- Ends the steering of an articulated rover: one peg for each direction, so four a year.
- Datum: top face of the steering bar, on the axis of the peg's pin.
- Pin: hardened steel, 12 mm across, stands 45 mm above the bar. A 17 mm washer is screwed onto its end.
- Stop plate: 15 mm thick, from 14.5 to 29.5 mm above the datum. It has a round seat of 9 mm radius that touches about 230 mm² of the peg.
- Load: 2.3 kN sideways when the motors push at full torque against the stop.
- It should meet the aluminium seat without denting it, and be cheap to replace.
- Mud, rain and sun.

The peg takes the wear, so that pin and stop plate don't. Acetal is softer than the aluminium seat, takes up little water and turns cleanly. The plain grade chalks and turns brittle in the sun, so the bar must be a black one, stabilised against UV. At 2,300 N on 230 mm² the pressure is 10 MPa, which it stands well. On the pin it is 2,300 / (12 × 15) = 13 MPa.

The outside is 18 mm, to match the seat. The bore is 12.2 mm, so the peg turns freely and offers a fresh side to the stop. That leaves a 2.9 mm wall, which is only squeezed between pin and seat; the steel pin takes the bending.

At 44.5 mm long, it has 0.5 mm of play under the washer and can't be clamped. I turn the outside while the bar is still solid and drill the bore after that, so the thin wall doesn't give under the tool.

The model, in CadQuery:

```python
"""Yaw peg."""

import cadquery as cq

PEG_D = 18
PEG_L = 44.5
PEG_PIN = (12, 65)

edge = 0.5

result = (
    cq.Workplane("XY")
    .circle(PEG_D / 2)
    .circle((PEG_PIN[0] + 0.2) / 2)
    .extrude(PEG_L)
    .faces("<Z or >Z")
    .edges()
    .chamfer(edge)
)
```
